We need the panel that carries the mains and gas inlets of a lab incubator, one per machine, 3,000 a year. It sits inside the rear cover and shows through a window in the cover's side wall.

Datum: the cabinet's flat back, the bench, and the cabinet's centreline, with x to the right as seen from behind. The cover wall's inner face is at x 254. Its window runs from the back to 66 mm behind it, z 135 to 350. The cover closes 75 mm behind the back. M4 threads wait in the back at x 238, z 133 and 352.

Fittings, as distance behind the back / z: gas nipple M10 25/316; rocker switch 36/262, opening 22 deep × 19.2 high; fuse holder 36/222, 12 mm with flats 11 apart; cord gland M16 36/160; M4 earth screw 56/195. Switch and fuse holder catch behind a 1 mm edge. Expect a 100 N tug on the cord. Indoor use, wiped with ethanol.

One bend makes this panel: a wall for the fittings and a 26 mm foot for the two screws. It is 1 mm galvanised steel, because the switch and fuse holder catch behind that thickness. Laser cutting suits it, since the fittings' openings are all different and no tool is needed.

The wall is 235 mm tall and reaches 72 mm back. It laps the window by 10 mm above and below and by 6 mm at the rear edge, so no gap shows. The lap also takes the cord's tug: an outward pull presses the wall against the cover instead of bending the foot open.

The fuse holder's hole keeps its two flats so that the holder can't turn. The round holes are 10.2 mm for the nipple, 16.2 mm for the gland and 4.5 mm for the screws. The panel is powder coated, with the earth contacts masked.

CAD program (OpenSCAD, mm):

```openscad
// Supply panel.

$fn = 96;

T = 1;
COVER_X = 255;
COVER_D = 76;
SUPPLY_Z = [135, 350];
GAS_Y = -25;
GAS_Z = 316;

PANEL_X = COVER_X - T;
SUPPLY_SCREWS = [for (z = [SUPPLY_Z[0] - 2, SUPPLY_Z[1] + 2]) [238, 0, z]];
NIPPLE = [PANEL_X, GAS_Y, GAS_Z];
GLAND = [PANEL_X, -36, 160];
SWITCH = [PANEL_X, -36, 262];
FUSE = [PANEL_X, -36, 222];
PANEL_EARTH = [PANEL_X, -56, 195];

FLANGE_X = 228;
eps = 0.1;

// A place on a face that looks to the rear; its z points out of the face.
module rear(place) {
    translate(place) rotate([90, 0, 0]) children();
}

// A place on a face that looks away from the middle.
module side(place) {
    translate(place) rotate([90, 0, 90]) children();
}

// A rectangle between two corners, with the upper right one rounded.
module rounded_corner(low, high, r) {
    hull() {
        translate([high.x - r, high.y - r]) circle(r);
        translate(low) square([high.x - r - low.x, high.y - low.y]);
        translate(low) square([high.x - low.x, high.y - r - low.y]);
    }
}

// The bent sheet, seen from above.
module strip() {
    difference() {
        rounded_corner([FLANGE_X, 4 - COVER_D], [PANEL_X, 0], 2 * T);
        rounded_corner([FLANGE_X - eps, 4 - COVER_D - eps], [PANEL_X - T, -T], T);
    }
}

module hole(d, depth = 4) {
    cylinder(d = d, h = 2 * depth, center = true);
}

// Two flats keep the fitting from turning.
module keyed_hole(d, flats) {
    linear_extrude(4 * T, center = true)
        intersection() {
            circle(d = d);
            square([d + 2 * eps, flats], center = true);
        }
}

difference() {
    translate([0, 0, SUPPLY_Z[0] - 10])
        linear_extrude(SUPPLY_Z[1] - SUPPLY_Z[0] + 20) strip();
    for (place = SUPPLY_SCREWS) rear(place) hole(4.5);
    side(PANEL_EARTH) hole(4.5);
    side(NIPPLE) hole(10.2);
    side(GLAND) hole(16.2);
    side(FUSE) keyed_hole(12, 11);
    side(SWITCH) cube([22, 19.2, 4], center = true);
}
```
